Design the lower half of a collar that stays on a 12.7 mm rod and brings it back to the same depth and lean in a bracket; 6,000 a year. Take the rod's axis and the bracket's end face as datums. From that face a ramp runs out under the collar, 3.25 mm below the axis at first and 11.5 mm below it after 8 mm, where a flat deck follows. Two upright notches in the ramp, 9.5 mm to each side of the axis, are 2.86 mm wide at 1.9 mm from the face, taken 3.25 mm below the axis, and widen outward with flanks at 15 degrees to the rod. Downward they narrow by 2 degrees a side. An upper half is drawn down by two M5 screws, 10 mm to each side and 15.9 mm from the face, with 2 kN each. If the bracket slips, this half must hold 3.8 N m on the rod.

Depth and lean can be fixed by the same features. Two wedges, 2.8 mm wide at the tip with 15 degree flanks, seat in the notches before the collar reaches the bracket's face. Their 0.03 mm side play means about 0.1 mm of depth. At 15 degrees they do not jam, since friction of 0.15 locks only below 8.5 degrees.

The rod lies in an 80 degree V. Under 4 kN its two flanks press with 6.2 kN and hold 0.15 x 6.2 x 6.35 = 5.9 N m. This half stops 0.75 mm short of the rod's middle plane, so that the screws squeeze the rod.

The underside is 11.2 mm below the axis, 0.3 mm clear of the deck, and is cut away over the ramp. Die-cast zinc forms V, wedges and a cored slot together. The M5 threads are tapped right through, 10.4 mm long.

CAD program (FreeCAD, mm):

```python
"""Memory lock lower.

The rod's axis is y, and z points up. y = 0 is the collar's own face, which stands
0.4 mm off the bracket's end face; the collar lies toward -y.
"""

import FreeCAD as App
import Part
from FreeCAD import Vector
from math import cos, radians, sin, tan

CORE_DRAFT = 2
EDGE = 0.8
ROD_BORE, GAP = 12.8, 0.75  # every seat leaves room for the plating; GAP is from the rod's axis to each half of a clamp
STOP_V = 40
RELIEF = 0.3
DECK_Z = -11.5
CAP_L = 46
RAMP_Z = -3.25
RAMP_L = 8
STOP_L = 23.5
STOP_BACK_W = 32.5
STOP_FRONT_W = 29.5
STOP_BULGE = 2
STOP_BOTTOM = DECK_Z + 0.3
STOP_SCREWS = [(-10, -15.5), (10, -15.5)]
WEDGE_X = 9.5
WEDGE_Y = -1.5
WEDGE_TIP = 2.8
WEDGE_ANGLE = 15


def polygon(points):
    """A flat face with the given corners."""
    return Part.Face(Part.makePolygon(points + points[:1]))


def drafted(top, height):
    """A solid that hangs from a convex, level outline and narrows downward by the draft."""
    inset = height * tan(radians(CORE_DRAFT))
    foot = []
    for i, corner in enumerate(top):
        u = (corner - top[i - 1]).normalize()
        v = (top[(i + 1) % len(top)] - corner).normalize()
        foot.append(corner + (v - u) * (inset / sin(u.getAngle(v))) - Vector(0, 0, height))
    sides = [polygon([top[i - 1], top[i], foot[i], foot[i - 1]]) for i in range(len(top))]
    return Part.Solid(Part.Shell([polygon(top), polygon(foot)] + sides))


def rod_seat(v, relief):
    """The V-seats of both halves of a clamp, along y: round and clear of the rod, but for a flat flank at each angle."""
    x, z = ROD_BORE / 2 / cos(radians(v)), ROD_BORE / 2 / sin(radians(v))
    start = -2 * CAP_L
    flanks = polygon(
        [Vector(x, start, 0), Vector(0, start, z), Vector(-x, start, 0), Vector(0, start, -z)]
    ).extrude(Vector(0, 4 * CAP_L, 0))
    bore = Part.makeCylinder(ROD_BORE / 2 + relief, 4 * CAP_L, Vector(0, start, 0), Vector(0, 1, 0))
    return bore.common(flanks)


def wedges(bottom):
    """The memory lock's keys."""
    tip, root = (WEDGE_TIP / 2 + y * tan(radians(WEDGE_ANGLE)) for y in (0, RAMP_L))
    wedge = drafted(
        [
            Vector(WEDGE_X - tip, WEDGE_Y, RAMP_Z),
            Vector(WEDGE_X + tip, WEDGE_Y, RAMP_Z),
            Vector(WEDGE_X + root, WEDGE_Y - RAMP_L, RAMP_Z),
            Vector(WEDGE_X - root, WEDGE_Y - RAMP_L, RAMP_Z),
        ],
        RAMP_Z - bottom,
    )
    return [wedge, wedge.mirror(Vector(0, 0, 0), Vector(1, 0, 0))]


def stop_core():
    """The middle and the two round ends of a drafted slot, sunk into the gap's face."""
    y, r, depth = -8, 4.5 / 2, 6
    x = (STOP_FRONT_W - 3) / 2 - r
    foot_r = r - depth * tan(radians(CORE_DRAFT))
    bottom = -GAP - depth
    middle = polygon(
        [
            Vector(-x, y - r, -GAP),
            Vector(-x, y + r, -GAP),
            Vector(-x, y + foot_r, bottom),
            Vector(-x, y - foot_r, bottom),
        ]
    ).extrude(Vector(2 * x, 0, 0))
    end = Part.makeCone(foot_r, r, depth, Vector(0, 0, 0), Vector(0, 0, 1), 180)
    right = end.rotated(Vector(0, 0, 0), Vector(0, 0, 1), -90).translated(Vector(x, y, bottom))
    left = end.rotated(Vector(0, 0, 0), Vector(0, 0, 1), 90).translated(Vector(-x, y, bottom))
    return [middle, right, left]


def stop_half(height):
    """One half of the memory lock, hanging from the gap."""
    depth = height - GAP

    # the flanks run on past the bulged front, which the cone then trims
    reach = STOP_L + 2 * STOP_BULGE
    reach_w = STOP_BACK_W + (STOP_FRONT_W - STOP_BACK_W) * reach / STOP_L
    block = drafted(
        [
            Vector(-reach_w / 2, -reach, -GAP),
            Vector(-STOP_BACK_W / 2, 0, -GAP),
            Vector(STOP_BACK_W / 2, 0, -GAP),
            Vector(reach_w / 2, -reach, -GAP),
        ],
        depth,
    )
    r = ((STOP_FRONT_W / 2) ** 2 + STOP_BULGE**2) / (2 * STOP_BULGE)
    front = Part.makeCone(
        r - depth * tan(radians(CORE_DRAFT)),
        r,
        depth,
        Vector(0, r - STOP_L - STOP_BULGE, -height),
    )
    body = block.common(front).Solids[0]

    # all but the edges at the gap
    edges = [e for e in body.Edges if e.CenterOfMass.z < -GAP - EDGE]
    return body.makeFillet(EDGE, edges).cut(rod_seat(STOP_V, RELIEF))


# clears the ramp of the base
ramp = polygon(
    [
        Vector(-STOP_BACK_W, 0, RAMP_Z + 0.5),
        Vector(-STOP_BACK_W, -RAMP_L - 0.5, DECK_Z),
        Vector(-STOP_BACK_W, 0, DECK_Z),
    ]
).extrude(Vector(2 * STOP_BACK_W, 0, 0))
screws = [Part.makeCylinder(5 / 2, -DECK_Z, Vector(x, y, DECK_Z)) for x, y in STOP_SCREWS]

result = stop_half(-STOP_BOTTOM).cut(ramp)
result = result.multiFuse(wedges(STOP_BOTTOM)).removeSplitter()
for hollow in stop_core() + screws:
    result = result.cut(hollow)
result = result.removeSplitter()

Part.show(result)
```
